Visitors look through this window at the belt drive and cables in a robot's shoulder, which is lit from inside. Measure x up the slope of its seat and y across from the middle.

- Seat: flat, tilted 30°, 114 mm wide, from x = -146 at its round lower end to x = 3. There the casting rises above it, with inside corners of 20 mm radius about (-17, -39) and (-17, 41).
- Opening: from x = -135 to -8 and up to 44 mm either side of the middle. A foam seal 2.2 mm wide runs round it, flush with the seat when squeezed.
- Threads M3 in the aluminium casting: (-116, ±48), (-64, ±50), (-9, ±44).
- Soften the glare of the lamps, but keep the parts behind visible.
- No load but cleaning and a leaning hand; 5 to 40 °C.
- 1,000 a year, in a casting that other links swing over, so it should stand up little.

A flat seat needs only a flat pane, so no mould is called for. I cut it by laser from 3 mm smoked acrylic. The laser leaves a polished edge, which shows here, and the smoked sheet tames the lamps.

The pane is 146 mm long and 108 mm wide. It overlaps the opening by about 10 mm at the sides, enough for the seal and the screws outside it. Its lower end is curved like the casting, so no corner hangs over.

Six 3.4 mm holes take M3 screws. Over 35 K, acrylic grows about 0.18 mm more than aluminium along the 107 mm between the end screws. The holes give 0.2 mm each way at either end, so the pane is not strained.

The pane lies on metal when the seal is squeezed, so screw force goes straight through it and does not bend it.

The model, in CadQuery:

```python
"""Shoulder window."""

import math
import cadquery as cq

CLEARANCE = {2.5: 2.9, 3: 3.4, 4: 4.5, 5: 5.5, 6: 6.6, 8: 9}
WINDOW_T = 3
WINDOW_HALF = 54


def polar(r, angle, x=0, y=0):
    return x + r * math.cos(math.radians(angle)), y + r * math.sin(math.radians(angle))


def arcs(outline):
    """Start, middle and end of the arc on each circle of an outline."""
    normals = [math.degrees(math.atan2(b[1] - a[1], b[0] - a[0]) - math.acos((a[2] - b[2]) / math.dist(a[:2], b[:2])))
               for a, b in zip(outline, outline[1:] + outline[:1])]
    found = []
    for (x, y, r), start, end in zip(outline, normals[-1:] + normals[:-1], normals):
        sweep = (end - start) % 360
        found.append([polar(r, start + sweep * part, x, y) for part in (0, 0.5, 1)])
    return found


WINDOW_OUTLINE = [(-117, 3 - WINDOW_HALF, 3), (-18, 20 - WINDOW_HALF, 20), (-18, WINDOW_HALF - 20, 20), (-117, WINDOW_HALF - 3, 3), (-86, 0, 58)]
WINDOW_SCREWS = [(x, side * y) for x, y in ((-116, 48), (-64, 50), (-9, 44)) for side in (-1, 1)]
d = CLEARANCE[3]

bends = arcs(WINDOW_OUTLINE)
plate = cq.Workplane("XY").moveTo(*bends[0][0]).threePointArc(*bends[0][1:])
for start, middle, end in bends[1:]:
    plate = plate.lineTo(*start).threePointArc(middle, end)

result = plate.close().pushPoints(WINDOW_SCREWS).circle(d / 2).extrude(WINDOW_T)
```
